This cam gives a transfer switch its snap and holds it without power at I, O and II, 90° apart.

Two sprung rollers press on it from above and below. They are 22 mm in diameter with a 6.7 mm tread, and at rest their centres are 32 mm from the axis. Each spring pushes with 490 N at rest and 735 N after 11 mm of lift; there is room for 11.5 mm. The dead centre must come 52° from O and 38° from I or II. Closing from O, the blades first touch only 6° after it, so the cam must already push hard there. At the end of a snap the rollers run through the rest position at speed, with about 2 kN by estimate.

The spindle is a hexagon, 17 mm across flats, with corners pointing left and right in O. The roller carriers leave 10.6 mm between them.

Greased for life; 600 a year.

Storing energy and then holding a position calls for lobes with notches between them. There are four lobes, 52° to each side of the rollers in O, so the notches for I and II lie 38° from a crest. They peak at 32 mm and the notches at 21 mm, which gives the 11 mm of lift.

The tips have a radius of only 4 mm. Six degrees past the crest the springs already turn the spindle with about 12 N m; a 10 mm tip would give about 7. The notches have a radius of 14 mm against the roller's 11, so a roller runs through without striking the far flank.

At the tip, 735 N on a 6.7 mm tread makes a contact pressure of about 1.2 GPa. That needs hard steel: 42CrMo4, hardened and tempered to 52 HRC. Holes of 2 mm at the hexagon's corners keep it from cracking in the quench.

It is 10 mm thick, 0.3 mm clear of each carrier, and milled from flat bar before hardening.

CAD program (build123d, mm):

```python
"""Star cam. Each lobe charges the main springs, which throw the spindle on into the next notch and hold it there.
The lobes are pointed, so the springs push hardest where the blades meet and leave the knives."""

import math
from build123d import *

THROW = 90
HEX_AF = 17
SLIP_FIT = 0.1
CREST = 52
STAR_T = 10
LOBE_AT = 28
LOBE_R = 4
FLANK_R = 30
NOTCH_R = 14  # larger than the roller, which runs through each notch without striking the far flank
CORNER_RELIEF = 2  # drilled at the corners of the hardened hexagon, so that it doesn't crack
ROLLER_D = 22
ROLLER_Y = 32  # at rest between two lobes
CUT = Mode.SUBTRACT


def span(x0, x1, y0, y1, radius=0, mode=Mode.ADD):
    """A rectangle in the open sketch, by its edges."""
    with Locations(((x0 + x1) / 2, (y0 + y1) / 2)):
        if radius:
            RectangleRounded(abs(x1 - x0), abs(y1 - y0), radius, mode=mode)
        else:
            Rectangle(abs(x1 - x0), abs(y1 - y0), mode=mode)


def holes(d, places, plane=Plane.XY, reach=200):
    """Through holes in the open part, square to a plane."""
    with Locations(*[plane.location * Pos(x, y) for x, y in places]):
        Cylinder(d / 2, 2 * reach, mode=CUT)


def polar(r, degrees):
    return (r * math.cos(math.radians(degrees)), r * math.sin(math.radians(degrees)))


HEX_CORNERS = [polar((HEX_AF + SLIP_FIT) / math.sqrt(3), 60 * i) for i in range(6)]


def hexagon_bore(turn=0):
    """Broached to slide onto the spindle."""
    RegularPolygon((HEX_AF + SLIP_FIT) / 2, 6, major_radius=False, rotation=turn, mode=CUT)


tip, near, far = Vector(polar(LOBE_AT, THROW - CREST)), FLANK_R - LOBE_R, FLANK_R + NOTCH_R
notch_at = ROLLER_Y - ROLLER_D / 2 + NOTCH_R

def flank_centre(notch, side):
    """Of the arc that touches the tip and the notch."""
    way = Vector(notch) - tip
    angle = math.degrees(math.acos((near**2 + way.length**2 - far**2) / (2 * near * way.length)))
    return tip + way.normalized().rotate(Axis.Z, side * angle) * near

with BuildPart() as cam:
    with BuildSketch() as outline:
        span(0, 2 * LOBE_AT, 0, 2 * LOBE_AT)
        for notch, side in (((notch_at, 0), -1), ((0, notch_at), 1)):
            with Locations(flank_centre(notch, side)):
                Circle(FLANK_R, mode=Mode.INTERSECT)
        fillet(outline.vertices().sort_by_distance(tip * 2)[0], LOBE_R)
        mirror(about=Plane.XZ)
        mirror(about=Plane.YZ)
        fillet([v for v in outline.vertices() if abs(v.X * v.Y) < 0.01], NOTCH_R)
        hexagon_bore()
    extrude(amount=STAR_T / 2, both=True)
    holes(CORNER_RELIEF, HEX_CORNERS)

result = cam.part
```
